A 6 mm motor drives the first wheel of a servo's gearbox through this pinion, at up to 54,000 rpm and 0.45 N mm when stalled. Heights count from the wheel's underside.
- Motor shaft: 0.6 mm, knurled to 0.63 from z = -0.2 to its tip at z = 0.95. The pinion must stay on without glue.
- Wheel: 39 teeth, module 0.15, pressure angle 22.5 degrees, profile shift -0.4, axis 3.6 mm away, z = 0 to 0.6. It can float up by 0.2 mm.
- Deck below at z = -0.2; it must not be touched.
- 100,000 a year.

A centre distance of 3.6 mm at module 0.15 leaves 9 teeth for the pinion. So few need a profile shift of +0.4, which also thickens the root. The tips are then at 0.87 mm radius and the roots at 0.53.

The bore is 0.6 mm, so only 0.23 mm of metal stands under each gap, and the knurl presses in with 0.03 mm of interference. Brass takes that and cuts cleanly. I start from drawn pinion wire, which already has the teeth. What remains is facing, drilling, a 0.1 mm chamfer and parting off, which suits the volume.

The pinion is 1.0 mm long. Set from z = -0.1 to 0.9, it clears the deck and covers the wheel's whole face at both ends of its float.

CAD program (FreeCAD, mm):

```python
"""Motor pinion. Origin: the middle of its lower end, which sits 0.1 below the wheel's underside."""

import math
import FreeCAD as App
import Part
from FreeCAD import Vector

STAGES = [(0.15, 9, 39, 0.6, 22.5, 0.4), (0.2, 9, 31, 0.6, 25, 0.3), (0.2, 10, 30, 1.0, 25, 0.25), (0.25, 9, 23, 1.8, 25, 0.25), (0.25, 9, 23, 2.8, 25, 0.4)]
PINION_ADDENDUM, WHEEL_ADDENDUM, ROOT_ROUND = 0.9, 1.1, 0.4  # in modules
BACKLASH = 0.02
TIP_ROOM = 0.04
PINION_L, PINION_BORE, PINION_CHAMFER = 1.0, 0.6, 0.1


def polar(r, degrees):
    return Vector(r * math.cos(math.radians(degrees)), r * math.sin(math.radians(degrees)), 0)


def gear_radii(stage, wheel=False):
    """Root and tip radius of a stage's pinion or wheel."""
    module, pinion_teeth, wheel_teeth, _, _, shift = STAGES[stage]
    middle, own, mate = (wheel_teeth / 2 - shift, WHEEL_ADDENDUM, PINION_ADDENDUM) if wheel else (pinion_teeth / 2 + shift, PINION_ADDENDUM, WHEEL_ADDENDUM)
    return module * (middle - mate) - TIP_ROOM, module * (middle + own)


def gear_outline(module, teeth, pressure_angle, shift, root_r, tip_r, first_tooth):
    """Involute teeth with round roots; one tooth points along the angle first_tooth."""
    alpha = math.radians(pressure_angle)
    base_r, foot_r = module * teeth / 2 * math.cos(alpha), root_r + ROOT_ROUND * module
    start_r = base_r if base_r > foot_r + 0.1 * module else foot_r

    def half_tooth(r):
        roll = math.acos(base_r / max(r, base_r))
        return math.degrees((math.pi / 2 + 2 * shift * math.tan(alpha) - BACKLASH / module / 2) / teeth + math.tan(alpha) - alpha - math.tan(roll) + roll)

    step = 360 / teeth
    flank = [start_r + (tip_r - start_r) * share for share in (0, 0.15, 0.35, 0.65, 1)]
    sides = []
    for side in (-1, 1):
        points = [polar(r, side * half_tooth(r)) for r in flank]
        edges = []
        if start_r > foot_r:
            edges.append(Part.LineSegment(*[polar(r, side * half_tooth(r)) for r in (foot_r, start_r)]).toShape())
        edges.append(Part.Arc(*points[:3]).toShape())
        edges.append(Part.Arc(*points[2:]).toShape())
        sides.append(edges)
    tip = Part.Arc(*[polar(tip_r, side * half_tooth(tip_r)) for side in (-1, 0, 1)]).toShape()
    root = Part.Arc(polar(foot_r, half_tooth(foot_r)), polar(root_r, step / 2), polar(foot_r, step - half_tooth(foot_r))).toShape()
    tooth = sides[0] + [tip] + sides[1][::-1] + [root]
    return Part.Face(Part.Wire([edge.rotated(Vector(0, 0, 0), Vector(0, 0, 1), first_tooth + k * step) for k in range(teeth) for edge in tooth]))


def pinion_outline(stage, toward):
    """A tooth points toward its wheel."""
    module, teeth, _, _, angle, shift = STAGES[stage]
    return gear_outline(module, teeth, angle, shift, *gear_radii(stage), toward)


def end_chamfer(r, z, size):
    """What a chamfer takes off teeth of tip radius r, whose ends look up at z."""
    # drawn on the -x side, so that the seam lies in a gap between teeth
    corners = [Vector(size - r, 0, z), Vector(-r - size, 0, z - 2 * size), Vector(-r - size, 0, z)]
    profile = Part.Face(Part.makePolygon(corners + corners[:1]))
    return profile.revolve(Vector(0, 0, 0), Vector(0, 0, 1), 360)


p = pinion_outline(0, 0).extrude(Vector(0, 0, PINION_L))
p = p.cut(end_chamfer(gear_radii(0)[1], PINION_L, PINION_CHAMFER))
p = p.cut(Part.makeCylinder(PINION_BORE / 2, PINION_L))

result = p
Part.show(result)
```
